A robot's outer tower rides up a rail hidden inside a thin column. This part joins the rail blocks to the tower, through a slit in the column. Datum: u across from the rail's centre, w outward from the blocks' faces, z up from the lower rubber stop, which the part lands on.

- Two blocks centred at z 22 and 91, each with four M3 threads, 5 deep, at u ±12.5 and ±10 in height.
- Column wall from w 9.2 to 10; slit 13 wide at u 0. Brushes close it, so the part should fill as little of it as possible.
- The tower's flat plate, 56 wide, bears at w 12.
- The lift's drive plate sits on top, at z 117.
- A 3 mm pin, pointing down at u 13, w 3.5, trips the home sensor.
- Loads: 300 N from the drive, 19 N m in the plane of the plate, 17 N m across it.
- 100 a year.

Wide at the blocks, narrow at the slit: the brief asks for a T in section. I mill it from 6061 bar, which gives flat, parallel faces for the rail blocks without a tool.

The inner flange is 36 wide and 7 thick, and ends 2.2 short of the column's wall. From it a fin 9 wide goes out through the slit, with 2 clear on each side, to the plate at w 12. As 19 N m twist the fin over its 117 mm length, the shear is about 3 × 19,000 / (117 × 9²) = 6 MPa before its holes. The 17 N m across bend it over its full height, which adds only about 1 MPa.

Eight M3 screws go into the blocks. Their heads are sunk so that only 4 mm is clamped, and an 8 mm screw then reaches 4 into the thread. Six M4 threads in one line along the fin, 16 apart, hold the tower's plate.

Two more M4 threads in the top, at u ±12, take the drive plate. A reamed hole, 6 deep in the lower end, holds the sensor's pin.

The model, in build123d:

```python
"""Carriage, drawn at its place in the robot: the brief's u is y - 70, its w is 39 - x, and its z is z - 153."""

import math
from build123d import *

TOWER_AT = (78, 48)
TOWER = (118, 156)
SLEEVE_WALL = 2
RAIL_Y = 70
MAST_AT = (75, RAIL_Y)
MAST = (40, 44)
MAST_FACE = MAST_AT[0] - MAST[0] / 2
BLOCKS_Z, BLOCK_HOLES, BLOCK_GRIP = (175, 244), (25, 20), 4  # MGN15C blocks
SPINE_X = TOWER_AT[0] - TOWER[0] / 2 + SLEEVE_WALL
SPINE_T = 6
CARRIAGE_X, CARRIAGE_W, CARRIAGE_Z = (SPINE_X + SPINE_T, MAST_FACE - 16), 36, (153, 270)
FIN_W, FIN_H = 9, 5  # the part of the carriage that runs in the column's slit
SPINE_SCREWS = [(RAIL_Y, 178 + 16 * k) for k in range(6)]
BRACKET_SCREWS = [(35.5, RAIL_Y + s * 12) for s in (-1, 1)]
HOME_AT = (35.5, 83)
FLAG_DEEP = 6
TIGHT = 0.02
PITCH = {2: 0.4, 2.5: 0.45, 3: 0.5, 4: 0.7, 5: 0.8, 8: 1.25}
CLEAR = {2: 2.4, 2.2: 2.6, 2.5: 2.9, 2.9: 3.4, 3: 3.4, 4: 4.5, 5: 5.5}
ADD = Mode.ADD
CUT = Mode.SUBTRACT
ORIGIN = [(0, 0)]
PLAN, SIDE = Plane.XY, Plane.YZ  # sketches in (x, y) rise along z, those in (y, z) along x


def grid(size, at=(0, 0)):
    """The corners of a rectangular hole pattern."""
    return [(at[0] + sx * size[0] / 2, at[1] + sy * size[1] / 2) for sx in (-1, 1) for sy in (-1, 1)]


def pad(sketch, start, end, mode=ADD, on=PLAN):
    """Extrudes a sketch between two heights over a plane."""
    extrude(on.offset(min(start, end)) * sketch, abs(end - start), dir=on.z_dir, mode=mode)


def rounds(d, start, end, at=ORIGIN, mode=ADD, on=PLAN):
    with BuildSketch() as circles:
        with Locations(*at):
            Circle(d / 2)
    pad(circles.sketch, start, end, mode, on)


def holes(d, start, end, at=ORIGIN, on=PLAN):
    rounds(d, start, end, at, CUT, on)


def slab(size, start, end, r=0, at=ORIGIN, mode=ADD, on=PLAN):
    with BuildSketch() as plates:
        with Locations(*at):
            RectangleRounded(*size[:2], r) if r else Rectangle(*size[:2])
    pad(plates.sketch, start, end, mode, on)


def tapped(d, face, depth, at, on=PLAN):
    """Blind threads with their core holes; a negative depth goes down from the face."""
    holes(d, face, face + depth, at, on)
    holes(d - PITCH[d], face, face + depth + math.copysign(2 * PITCH[d], depth), at, on)


BLOCK_SCREWS = [p for z in BLOCKS_Z for p in grid(BLOCK_HOLES, (RAIL_Y, z))]

outer, inner = CARRIAGE_X
with BuildPart() as carriage:
    for wide, start in ((CARRIAGE_W, outer + FIN_H), (FIN_W, outer)):
        slab((wide, CARRIAGE_Z[1] - CARRIAGE_Z[0]), start, inner, 2, [(RAIL_Y, sum(CARRIAGE_Z) / 2)], on=SIDE)
    holes(CLEAR[3], outer, inner, BLOCK_SCREWS, SIDE)
    holes(6, outer, inner - BLOCK_GRIP, BLOCK_SCREWS, SIDE)
    holes(4, outer, inner, SPINE_SCREWS, SIDE)
    tapped(4, CARRIAGE_Z[1], -10, BRACKET_SCREWS)
    holes(3 - TIGHT, CARRIAGE_Z[0], CARRIAGE_Z[0] + FLAG_DEEP, [HOME_AT])
    holes(2.8, CARRIAGE_Z[0], CARRIAGE_Z[0] + FLAG_DEEP + 1, [HOME_AT])

result = carriage.part
```
